In a robot's forearm two small motors lie side by side. This housing closes their rear, carries their rear bearings and controllers, and is itself a section of the forearm. We make 12 a year.

Datum: the joint face to the motor block; sizes run backwards from it along the forearm.
- The motor block has an 88.15 mm recess, 2 mm deep, for this housing's end.
- At 42 mm the elbow's flange butts on: 88 mm outside, spigot 83.85 × 7.5.
- Motor axes 24 mm either side of the centre, with bearings 8 × 16 × 5 from 0.5 to 5.5.
- Each controller is 34.4 mm across and 18 long. It starts at 10 mm and is held by a spring and an M36 × 1.5 cap that ends at 34 mm.
- Three motor leads pass 12 mm beside each axis; a 3 mm cable passes up the centre.
- Peak: 29 N m bending, 11.6 N m torsion.

Two 36 mm threads on axes 48 mm apart just fit into an 88 mm round, with 2 mm of wall outside them and 12 mm between them. So the piece starts as a turned 6061 disc, and the two stepped bores are then milled and bored. Bearing seats are bored from the joint face.

The last 8 mm is a thin skirt, 84 mm inside, that slips over the elbow's spigot. Four radial M3 screws hold it there. Torsion puts 11.6 N m / 0.042 m / 4, or 69 N, on each. The elbow's bending is worse: it tips the joint about one edge, and the two screws 83 mm from that edge take 29 N m / 0.083 m / 2, or 175 N each. Together that makes 188 N, which presses on the 2 mm skirt with 188 / (3 × 2), or 31 N/mm²; 6061-T6 yields at about 270, so the skirt holds.

Four M4 screws pull the housing on to the motor block, with their heads sunk 22 mm from the joint. Two 3 mm dowel holes keep the rear bearings in line with the front ones, which the recess alone can't do in rotation. A 7 mm hole passes the central cable, 5 mm holes pass the motor leads, and two 24 mm holes take out metal that carries nothing.

CAD program (build123d, mm):

```python
"""Controller housing. Z runs forward along the forearm: the elbow's flange butts on at z = 72, and the joint face, from which the brief counts backwards, is at z = 114."""

import math
from build123d import *

Z = Vector(0, 0, 1)


def polar(radius, angle, centre=(0, 0)):
    return centre[0] + radius * math.cos(math.radians(angle)), centre[1] + radius * math.sin(math.radians(angle))


def circle_of(diameter, count, first=0):
    return [polar(diameter / 2, first + 360 * k / count) for k in range(count)]


def spot(point, way):
    """The mouth of a hole; its z points out of the material."""
    return Location(Plane(origin=point, z_dir=way))


def spots(points, z, way=1):
    return [spot((x, y, z), Z * way) for x, y in points]


def radial(diameter, z, angles):
    return [spot((*polar(diameter / 2, a), z), (*polar(1, a), 0)) for a in angles]


CONTROLLER_H = 18
CAP_D = 36
CAP_PITCH = 1.5
CUP_DEPTH = 24
PHASE_AT = (12, 0)
PHASE_HOLE = 5
FOREARM_D = 88
COUPLING_Z = 72
BLOCK_Z = (114, 158)
WRIST_MOTORS, WRIST_REDUCERS, WRIST_POSTS = [(0, 24), (0, -24)], [(28, 0), (-28, 0)], circle_of(72, 4, 45)
BLOCK_PINS = circle_of(78, 2, 27)  # dowels that keep the wrist motors' two bearings in line
WRIST_SEAT_Z = 104
COUPLING_BOLTS = radial(FOREARM_D, 76, (-20, 20, 160, 200))
CLEARANCES = {2: 2.4, 2.5: 2.9, 3: 3.4, 4: 4.5, 5: 5.5, 6: 6.6, 8: 9, 10: 11}
COUNTERBORES = {2: 4.4, 2.5: 5.2, 3: 6.5, 4: 7.9, 5: 9.5, 6: 11, 8: 15, 10: 18}
DRILL_POINT = 0.3  # of the diameter


def outline(points, plane=Plane.XY):
    return plane * Face(Wire.make_polygon([(*p, 0) for p in points]))


def section(start, outside, bore=(), edge=0.5):
    """Half section of a round piece from z = start. A step is (diameter, end) or, for a cone, (diameter, diameter, end). Outer corners are chamfered."""

    def run(steps):
        points, z = [], start
        for *d, end in steps:
            points += [(d[0] / 2, z), (d[-1] / 2, end)]
            z = end
        return points

    ring = run(outside) + run(bore or [(0, outside[-1][-1])])[::-1]
    ring = [Vector(p) for p, before in zip(ring, ring[-1:] + ring) if p != before]
    points = []
    for before, p, after in zip(ring[-1:] + ring, ring, ring[1:] + ring[:1]):
        a, b = before - p, after - p
        size = edge if min(a.length, b.length) >= 3 * edge else min(edge, 0.3) if min(a.length, b.length) >= 0.95 else 0
        square = p.X > 0 and abs(a.dot(b)) < 1e-6 and b.cross(a).Z > 0
        points += [p + a.normalized() * size, p + b.normalized() * size] if square and size else [p]
    return outline([(p.X, p.Y) for p in points], Plane.XZ)


def round_tool(points):
    return Solid.revolve(outline(points, Plane.XZ), 360, Axis.Z)


def drilled(d, depth, point=False):
    return round_tool([(0, 0), (d / 2, 0), (d / 2, -depth), (0, -depth - point * DRILL_POINT * d)])


def reamed(d, depth):
    """A blind reamed hole, drilled a millimetre deeper."""
    core = d - 0.2
    return round_tool([(0, 0), (d / 2, 0), (d / 2, -depth), (core / 2, -depth), (core / 2, -depth - 1), (0, -depth - 1 - DRILL_POINT * core)])


def clear(m, depth):
    return drilled(CLEARANCES[m], depth)


def counterbored(m, depth, above):
    """A clearance hole below the head's seat and a counterbore above it."""
    r, big = CLEARANCES[m] / 2, COUNTERBORES[m] / 2
    return round_tool([(0, above), (big, above), (big, 0), (r, 0), (r, -depth), (0, -depth)])


def cut(tool, places):
    add([place * tool for place in places], mode=Mode.SUBTRACT)


def controller_bore(z):
    """Steps from the cap's thread (M36 x 1.5) past the controller's shoulder at z to the rear bearing's seat."""
    return [(CAP_D, z - CONTROLLER_H - 0.5), (CAP_D - CAP_PITCH, z), (30, z + 3), (13, z + 4.5), (16, z + 9.5)]


def bore_tool(start, steps):
    return Solid.revolve(section(start, steps, edge=0), 360, Axis.Z)


with BuildPart() as housing:
    revolve(section(COUPLING_Z, [(FOREARM_D, BLOCK_Z[0])], [(FOREARM_D - 4, WRIST_SEAT_Z - CUP_DEPTH), (7, BLOCK_Z[0])]), Axis.Z)
    cut(bore_tool(WRIST_SEAT_Z - CUP_DEPTH, controller_bore(WRIST_SEAT_Z) + [(16, BLOCK_Z[0])]), [Pos(*at) for at in WRIST_MOTORS])
    cut(drilled(PHASE_HOLE, 10), [Pos(*at) * spot((*PHASE_AT, BLOCK_Z[0]), Z) for at in WRIST_MOTORS])  # phase leads
    cut(drilled(24, BLOCK_Z[0] - COUPLING_Z), spots(WRIST_REDUCERS, BLOCK_Z[0]))  # for lightness
    cut(counterbored(4, 22, 12), spots(WRIST_POSTS, BLOCK_Z[0] - 22, -1))
    cut(reamed(3, 6), spots(BLOCK_PINS, BLOCK_Z[0]))
    cut(clear(3, 4), COUPLING_BOLTS)

result = housing.part
```
